The machine's columns are sheet-metal shells in two halves. The upper half needs a bottom plate by which it stands on the lower one. There are two such columns, so 240 plates a year.

Datum: the inside of the shell's front face, in the middle. The shell is 392 mm wide inside, of 2 mm steel, and its front corners are chamfered by about 27 mm inside. Its sides run 168 mm back from the datum in the front column, and 88 mm in the rear one, which carries no shelf. The plate is welded to it. The lower half's top has M5 threads 150 mm to either side, 43 and 118 mm back, driven from above.

Leads run up and down behind the front face, up to 95 mm to either side and 58 mm back. Their way must be wide enough for plugs.

A hand on the keyboard shelf can tip the upper half forward with 40 N m about its front edge.

Tipping decides the plate. If the two rear screws alone resist it, each pulls 40 N m / 0.12 m / 2 = 167 N. The plate has to pass that to the shell's welds without lifting, so I use 5 mm S235 and not the shell's own 2 mm.

It is laser cut to the shell's inside: 392 mm wide, 148 mm deep, with the front corners cut by 27 mm. In the rear column its last 60 mm, with the rear screws, stand out behind the shell's sides; no shelf pulls on them there. The close outline locates it for welding. It is painted together with the shell.

A notch 200 mm wide and 68 mm deep opens the front edge. Together with the shell's front it forms a way wide enough for the leads and their plugs. The front edge keeps 96 mm on either side of the notch, chamfers included, for welding.

Four 5.5 mm clearance holes meet the threads below.

The model, in build123d:

```python
"""Column floor. The origin lies 678 mm behind the brief's datum, level with the plate's underside; the front is toward -y."""

from build123d import *

RIGHT = (1, 0, 0)
REAR = (0, 1, 0)
UP = (0, 0, 1)
LOW = (Align.CENTER, Align.CENTER, Align.MIN)
CLEAR = {2: 2.4, 2.5: 2.9, 3: 3.4, 4: 4.5, 5: 5.5, 6: 6.6, 8: 9, 10: 11}  # ISO 273 medium holes
COLUMN_W = 198
COLUMN_Y = 680
CHAMFER = 28
SHEET = 2
DECK_T = 5
DECK_Y, DECK_SCREWS = 530, [(x, y) for x in (-150, 150) for y in (560, 635)]


def at(point, way=UP, x=None):
    """A place whose z axis points along way."""
    return Plane(point, x_dir=x or (REAR if abs(way[0]) > 0.9 else RIGHT), z_dir=way).location


def rounds(points, way, d, length, mode=Mode.ADD):
    with Locations(*[at(p, way) for p in points]):
        Cylinder(d / 2, length, align=LOW, mode=mode)


def holes(points, way, d, depth):
    rounds(points, way, d, depth, Mode.SUBTRACT)


def windows(points, way, w, h, r, depth, mode=Mode.SUBTRACT):
    """Pockets with round corners; w lies along x, or along y in a side wall."""
    with BuildSketch() as outline:
        SlotOverall(max(w, h), min(w, h), rotation=90 * (h > w)) if 2 * r >= min(w, h) else RectangleRounded(w, h, r)
    extrude([at(p, way) * outline.face() for p in points], amount=depth, dir=way, mode=mode)


def outline(points, radius=0):
    with BuildSketch() as sketch:
        Polygon(*points, align=None)
        if radius:
            fillet(sketch.vertices(), radius)
    return sketch.sketch


def along_z(section, z0, z1, mode=Mode.ADD):
    extrude(Plane.XY.offset(z0) * section, amount=z1 - z0, dir=UP, mode=mode)


hole = CLEAR[5]

x, y, cut = COLUMN_W - SHEET, COLUMN_Y - SHEET, CHAMFER - 1
with BuildPart() as plate:
    along_z(outline([(-x, -DECK_Y), (-x, cut - y), (cut - x, -y), (x - cut, -y), (x, cut - y), (x, -DECK_Y)], 3), 0, DECK_T)
    holes([(x, -y, 0) for x, y in DECK_SCREWS], UP, hole, DECK_T)
    windows([(0, 15 - COLUMN_Y, 0)], UP, 200, 110, 8, DECK_T)  # room for the leads and their plugs

result = plate.part
```
